- Idler gear inside a hand exoskeleton's swinging link; two in a row pass motion from a fixed gear at the knuckle to the bar that carries the fingers.
- All these gears are module 0.8 with a 20° pressure angle. From the fixed gear's axis the idlers stand at 16.8 and 36.0 mm, and the last gear at 57.6 mm. The fixed gear has 18 teeth and the last 30.
- Each idler turns on an open ball bearing, 8 × 12 × 2.5 mm.
- Between the bearing's shoulder and the cover there are 2.7 mm; the pocket's radius is 10.9 mm.
- Load: 120 N on each of two opposite teeth, so 240 N on the bearing, reversing at every stroke.
- Greased once, for a million cycles.
- 800 a year.

The spacing asks for 24 teeth on both idlers, so one piece serves both places.

An idler's teeth bend both ways. At 120 N and 2.5 mm of width the root sees 120 / (2.5 × 0.8 × 0.34) = 176 MPa, reversed. Case-hardened 16MnCr5 gives a hard flank over a tough core; it is turned, hobbed, hardened and then ground in the bore.

The gear is as wide as its bearing, 2.5 mm, and leaves 0.2 mm under the cover. The bore is 11.99 mm, a light press on the 12 mm outer ring, with a 0.3 mm lead-in at one end. Between bore and tooth roots 2.6 mm of rim remain, so there is no need for a hub or a flange. The tips reach a radius of 10.4 mm, 0.5 mm short of the pocket.

The part in FreeCAD (millimetres):

```python
"""Link idler."""

import math
import FreeCAD as App
import Part
from FreeCAD import Vector

LEAD_IN = 0.3
MODULE = 0.8
IDLER_TEETH = 24
PRESSURE_ANGLE, BACKLASH = 20, 0.03
LINK_GEAR_W = 2.5
LINK_BEARING = (12, 9.2, 2.5)
RING_PRESS = 0.01


def polar(radius, angle):
    return Vector(radius * math.cos(math.radians(angle)), radius * math.sin(math.radians(angle)), 0)


def gear_outline(module, count):
    """Involute teeth, the first on the x axis."""
    pitch, angle = module * count / 2, math.radians(PRESSURE_ANGLE)
    base, tip, root = pitch * math.cos(angle), pitch + module, pitch - 1.25 * module

    def half(radius):
        roll = math.acos(min(1, base / radius))
        return math.degrees((math.pi * module / 2 - BACKLASH) / (2 * pitch) + math.tan(angle) - angle - math.tan(roll) + roll)

    low = max(base, root)
    edges = []
    for at in (k * 360 / count for k in range(count)):
        rising = [polar(r, at - half(r)) for r in (low, (low + tip) / 2, tip)]
        falling = [polar(r, at + half(r)) for r in (tip, (low + tip) / 2, low)]
        root_start = polar(root, at - half(low))
        root_end = polar(root, at + half(low))
        next_start = polar(root, at + 360 / count - half(low))
        if low > root:
            edges.append(Part.LineSegment(root_start, rising[0]).toShape())
        edges.append(Part.Arc(*rising).toShape())
        edges.append(Part.Arc(rising[-1], polar(tip, at), falling[0]).toShape())
        edges.append(Part.Arc(*falling).toShape())
        if low > root:
            edges.append(Part.LineSegment(falling[-1], root_end).toShape())
        edges.append(Part.Arc(root_end, polar(root, at + 180 / count), next_start).toShape())
    return Part.Face(Part.Wire(edges))


count = IDLER_TEETH
width = LINK_GEAR_W
bore = LINK_BEARING[0] - RING_PRESS

gear = gear_outline(MODULE, count).extrude(Vector(0, 0, width))
gear = gear.cut(Part.makeCylinder(bore / 2, width))
gear = gear.cut(Part.makeCone(bore / 2 + LEAD_IN, bore / 2, LEAD_IN))

result = gear
Part.show(result)
```
